This base carries an actuator's gears and passes up to 4,500 N of spindle thrust, up or down, into two columns. Origin: spindle axis, at the height of the columns' top ends. The columns are ovals, 20 (x) × 12 mm, at y = ±56, with M6 tie rods inside. A bearing pack, 42 mm across, fills heights −27 to 0; its cap has four M4 screws on 26.5 mm radius at 65, 115, 245 and 295°. Gear pivots stand at (−34.9, 4.6), (−61.1, 8.0) and (−22.9, −26.8), from heights 3.5, 8.4 and 4.5, with feet of 5, 5 and 4 mm. At (−87.2, 11.5) a 4.9 mm pin slides down from height 6 on a spring that stands at −6.5. A splash-proof plastic cover meets the base at height 23, spanning x −116 to 53 and y ±70; it takes M6 screws over the columns at height 39 and 3.5 mm screws from below at (−108, −13) and (−108, 2). Yearly: 3,000.

So many bosses at different heights suit die casting, in A380, with only bores, sockets and threads machined.

The thrust acts midway between the columns, so the base is a beam. I hang a keel under the 3 mm floor, 52 mm wide and 22 mm deep, whose side walls run unbroken past the bearing housing. At the opening above the bearings, housing not counted, 2,250 N × 38.5 mm over a section modulus of about 850 mm³ is 102 N/mm²; A380 yields near 160.

Upward thrust meets a shoulder left by a 35 mm hole above the 42 mm bore. Downward thrust goes through the cap's screws.

Each column stands in a socket 3 mm deep. Above it a boss rises to height 39, threaded M6 from below for the tie rod and from above for the cover, so both pull on one post.

The pivots get drafted bosses with blind holes. The sliding pin's guide has a 45° funnel that finds the pin as the cover goes on. A lip, 3 mm high, locates the cover.

The model, in CadQuery:

```python
"""Gear base."""

import math
import cadquery as cq


def tan(degrees):
    return math.tan(math.radians(degrees))


def polar(radius, degrees, centre=(0, 0)):
    return centre[0] + radius * math.cos(math.radians(degrees)), centre[1] + radius * math.sin(math.radians(degrees))


COLUMN_Y = 56
COLUMN_W = 20
COLUMN_T = 12
COLUMN_SINK = 3
COLUMN_PLAY = 0.05
COLUMNS = [(0, -COLUMN_Y), (0, COLUMN_Y)]
TIE_TAP = 17
WELL_TAP = 14
SEAM = 23
BASE_WALL = 3
DRAFT = 1.5
SHELL = 2.4
DECK_X, DECK_Y = -116, 34
STEP_X, STEP_Y = -66, 51
EAR_X = (-31, 26)
EAR_R = 70
WELL_BOSS = 39
NOSE = [(44, STEP_Y), (53, 22)]
KEEL_X, KEEL_Y, KEEL_H, KEEL_RIB_Y, LUG_X, LUG_Y = 26, 47, 22, 14, -43, 22
KEEL_R = 1.5  # the blend at the keel's root
LIP_T, LIP_H, LIP_PLAY = 1.5, 3, 0.15  # the lip that locates the cover
BEARING_D = 42
BEARING_W = 12
NUT_COLLAR = 2.5
SHIM_T = 0.5
HOUSING_D, SHOULDER_D, HOUSING_H = 50, 35, 2 * BEARING_W + NUT_COLLAR + SHIM_T
CAP_SCREWS = [polar(26.5, a) for a in (65, 115, 245, 295)]
COVER_SCREWS = [(-108, y) for y in (-13, 2)]
MODULE = 0.8
PINION = 16
WHEEL = 50
OUTPUT = 72
TRAIN_ANGLE = 172.5
HAND_ANGLE = 229.5
THIRD_AT = polar(MODULE * (OUTPUT + PINION) / 2, TRAIN_ANGLE)
SECOND_AT = polar(MODULE * (WHEEL + PINION) / 2, TRAIN_ANGLE, THIRD_AT)
FIRST_AT = polar(MODULE * (WHEEL + PINION) / 2, TRAIN_ANGLE, SECOND_AT)
HAND_AT = polar(MODULE * (OUTPUT + PINION) / 2, HAND_ANGLE)
OUTPUT_Z = 4.5
THIRD_Z = 3.5
SECOND_Z = 8.4
GUIDE_Z = 12
GUIDE_DEPTH = 18.5
FUNNEL = 1.5
SHAFT_D = 5
SEAT_DEPTH = 11
HAND_FOOT_D = 4
POST_D = 7.5
SCREW_HOLE = 3.9


def outline(points, radius):
    """A closed wire through the corners (x, y), all of them rounded."""
    wire = cq.Wire.makePolygon([cq.Vector(x, y, 0) for x, y in points], close=True)
    return wire.fillet2D(radius, wire.Vertices())


def turned(points):
    """The solid of revolution about z of a profile (radius, z)."""
    return cq.Workplane("XZ").polyline(points).close().revolve(360, (0, 0, 0), (0, 1, 0))


def post(d, root, tip, draft=1):
    """A drafted pin about z, d across at its tip."""
    return turned([(0, tip), (d / 2, tip), (d / 2 + abs(tip - root) * tan(draft), root), (0, root)])


def drafted(plan, root, tip, draft=DRAFT):
    """A plan drawn from height root to height tip, narrowing."""
    return cq.Workplane("XY").add(plan).toPending().extrude(tip - root, taper=draft).translate((0, 0, root))


def placed(body, points):
    """Copies of a body at the points (x, y)."""
    return cq.Workplane("XY").pushPoints(points).eachpoint(lambda loc: body.val().moved(loc))


def both_sides(half):
    return [(x, -y) for x, y in half] + half[::-1]


def slab(x0, x1, y, radius=3):
    return outline(both_sides([(x0, y), (x1, y)]), radius)


def web(width, y0, y1, root, tip):
    """A drafted wall on x = 0, from y0 to y1."""
    return drafted(slab(-width / 2, width / 2, abs(y1 - y0) / 2, 1), root, tip).translate((0, (y0 + y1) / 2, 0))


def inset(plan, by, corner=1.6):
    """A plan made smaller all round; its corners keep a radius."""
    return plan.offset2D(-by - corner)[0].offset2D(corner)[0]


def column_section(grown=0):
    return cq.Workplane("XY").slot2D(COLUMN_W + 2 * grown, COLUMN_T + 2 * grown).val()


def ear_plan():
    x0, x1 = EAR_X
    y0, y1 = (math.sqrt(EAR_R**2 - x**2) for x in EAR_X)
    ear = (
        cq.Workplane("XY")
        .moveTo(x0, -y0)
        .threePointArc((0, -EAR_R), (x1, -y1))
        .lineTo(x1, y1)
        .threePointArc((0, EAR_R), (x0, y0))
        .close()
        .val()
    )
    return ear.fillet2D(3, ear.Vertices())


# The plans that make up the outline of the seam
SEAM_PLANS = [
    slab(DECK_X, 0, DECK_Y),
    slab(STEP_X, 0, STEP_Y),
    ear_plan(),
    outline(both_sides([(-10, STEP_Y), *NOSE]), 4),
]


def at_seam(by, root, tip, draft=DRAFT):
    """The outline of the seam, set in by so much and drawn from root to tip."""
    first, *others = [drafted(inset(plan, by), root, tip, draft) for plan in SEAM_PLANS]
    for other in others:
        first = first.union(other)
    return first


AXLE_SEATS = [
    (THIRD_AT, THIRD_Z, SHAFT_D, SEAT_DEPTH),
    (SECOND_AT, SECOND_Z, SHAFT_D, SEAT_DEPTH),
    (FIRST_AT, GUIDE_Z, SHAFT_D, GUIDE_DEPTH),
    (HAND_AT, OUTPUT_Z, HAND_FOOT_D, SEAT_DEPTH),
]


def base_room():
    return at_seam(SHELL + LIP_T, SEAM + LIP_H, BASE_WALL)


def base_casting():
    """The gear base before its holes are cut."""
    base = (
        at_seam(0, SEAM, 0)
        .union(at_seam(SHELL + LIP_PLAY, SEAM, SEAM + LIP_H, 2))
        .cut(base_room())
    )

    # the keel's side walls run unbroken past the bearing housing and carry the thrust to the columns
    base = (
        base.union(drafted(slab(-KEEL_X, KEEL_X, KEEL_Y), 0, -KEEL_H))
        .edges(cq.selectors.BoxSelector((-KEEL_X - 1, -KEEL_Y - 1, -0.1), (KEEL_X + 1, KEEL_Y + 1, 0.1)))
        .fillet(KEEL_R)
    )
    lug = drafted(slab(LUG_X, 0, LUG_Y, 5), 0, 6 - KEEL_H).cut(
        drafted(slab(LUG_X + BASE_WALL + 3, -KEEL_X / 2, LUG_Y - BASE_WALL, 2), 6 - KEEL_H, 0)
    )
    base = base.union(lug)
    for way in (-1, 1):
        base = base.cut(web(2 * (KEEL_X - BASE_WALL), way * KEEL_RIB_Y, way * (KEEL_Y - BASE_WALL), -KEEL_H, 0))

    base = base.union(post(HOUSING_D - 1, 0, -HOUSING_H))
    base = base.union(placed(post(7.5, 0, -HOUSING_H), CAP_SCREWS))

    base = (
        base.union(placed(post(12, BASE_WALL, WELL_BOSS, DRAFT), COLUMNS))
        .union(placed(drafted(column_section(3.5), 0, -COLUMN_SINK), COLUMNS))
        .cut(placed(drafted(column_section(COLUMN_PLAY), 0, -COLUMN_SINK, draft=0), COLUMNS))
    )
    for way in (-1, 1):
        base = base.union(web(4, way * 33, way * (EAR_R - 2), BASE_WALL, SEAM - 3))

    base = (
        base.union(placed(drafted(slab(-7, 0, 4, 1), BASE_WALL, SEAM), COVER_SCREWS))
        .union(placed(post(POST_D + 0.5, BASE_WALL, SEAM), COVER_SCREWS))
        .cut(placed(post(SCREW_HOLE, SEAM, 0), COVER_SCREWS))
    )

    for at, top, _, depth in AXLE_SEATS:
        base = base.union(placed(post(10, 0, top, 2), [at]))
        base = base.union(placed(post(10, 0, top - depth - 3, 2), [at]))

    # finds the release pin as the cover goes on
    return base.cut(placed(post(SHAFT_D - 1, GUIDE_Z, GUIDE_Z - FUNNEL - 0.5, 45), [FIRST_AT]))


base = base_casting().cut(
    turned([
        (0, -HOUSING_H),
        (BEARING_D / 2, -HOUSING_H),
        (BEARING_D / 2, 0),
        (SHOULDER_D / 2, 0),
        (SHOULDER_D / 2, BASE_WALL),
        (0, BASE_WALL),
    ])
)
for at, top, d, depth in AXLE_SEATS:
    base = base.cut(cq.Workplane("XY", origin=(*at, top)).circle(d / 2).extrude(-depth))
base = base.cut(cq.Workplane("XY", origin=(0, 0, -HOUSING_H)).pushPoints(CAP_SCREWS).circle(2).extrude(16))

# M6, for the tie rod and the cover's screw
base = base.cut(placed(post(6, 0, TIE_TAP + 1.5, 0), COLUMNS))
base = base.cut(placed(post(6, WELL_BOSS, WELL_BOSS - WELL_TAP - 1.5, 0), COLUMNS))

result = base
```
